A quartz cup in an ion source is held at its rim, and this part does the holding. Heights count from the chamber plate's face.

- Cup rim: stands on the plate, 404 mm outside, 356 mm inside, 5 mm thick, ground flat. It must be pressed evenly, with about 1 kN in all, and never pinched as things warm up.
- Plate: eight M3 threads on 422 mm, at 22.5° and every 45°.
- Above: a live ring at 1,200 V, its underside at 12 mm. From it a skirt of 380 mm outside diameter hangs down to 6 mm. Keep 3 mm from both.
- Outward the space is free to 460 mm diameter. From there two live straps run outward, one of them at 1,200 V, with their undersides at 6.9 mm. Keep 3 mm from them too.
- Vacuum, up to about 250 °C; the cup comes out for washing.
- 40 a year.

Quartz cracks where metal pinches it, so the load comes from springs and not from tight screws. Eight shoulder screws stand on the plate with 6 mm shoulders. The ring's flange ends at 5.2 mm, which leaves 0.8 mm for a wave washer under each head. At about 130 N each they give 1,040 N.

The ring's underside starts 0.3 mm above the plate, so all of that force reaches the rim. A 3 mm lip, of 388 mm bore, bears on the quartz. Beside the rim the bore is 405 mm, 0.5 mm clear all round, and the screw holes are 4.8 mm on 4 mm shoulders, so the ring can grow freely.

The top is at 8 mm, 4 mm below the live ring, and the lip stays 4 mm from the skirt. Outside, the flange is 438 mm and the lip 411 mm, which gives the washers room. The flange stays 11 mm from the nearer strap. It is 304, turned on a vertical lathe and drilled.

CAD program (build123d, mm):

```python
"""Retainer."""

from math import cos, radians, sin
from build123d import *

def polar(r, angle):
    return r * cos(radians(angle)), r * sin(radians(angle))


def angles(n, start):
    return [start + 360 * i / n for i in range(n)]


def bolt_circle(d, n, start=0):
    return [polar(d / 2, a) for a in angles(n, start)]


SHOULDER_HOLE = 4.8
LIGHT_GAP = 0.8
CUP_WALL = 5
CUP_RIM_D = 404
RETAINER_D, RETAINER_LIP, RETAINER_BORE, RETAINER_T, RETAINER_LIFT = 438, 411, 388, 8, 0.3
RETAINER_SCREWS, RETAINER_SHOULDER = bolt_circle(422, 8, 22.5), 6


def stepped(z, *steps):
    """The outline of a turned piece from z on: each step is a diameter and the height at which it ends."""
    starts = [z, *(end for _, end in steps)]
    return [(d / 2, level) for (d, end), start in zip(steps, starts) for level in (start, end)]


RETAINER_OUTSIDE = stepped(RETAINER_LIFT, (RETAINER_D, RETAINER_SHOULDER - LIGHT_GAP), (RETAINER_LIP, RETAINER_T))
RETAINER_INSIDE = stepped(RETAINER_LIFT, (CUP_RIM_D + 1, CUP_WALL), (RETAINER_BORE, RETAINER_T))


def closed(outline):
    return Face(Wire.make_polygon([(r, 0, z) for r, z in outline]))


def section(outline):
    """The face between an outline and the axis."""
    return closed([*outline, (0, outline[-1][1]), (0, outline[0][1])])


def holes(places, d, depth=None):
    with Locations(*places):
        Hole(d / 2, depth)


with BuildPart() as part:
    revolve(section(RETAINER_OUTSIDE))
    revolve(section(RETAINER_INSIDE), mode=Mode.SUBTRACT)
    holes(RETAINER_SCREWS, SHOULDER_HOLE)

result = part.part
```
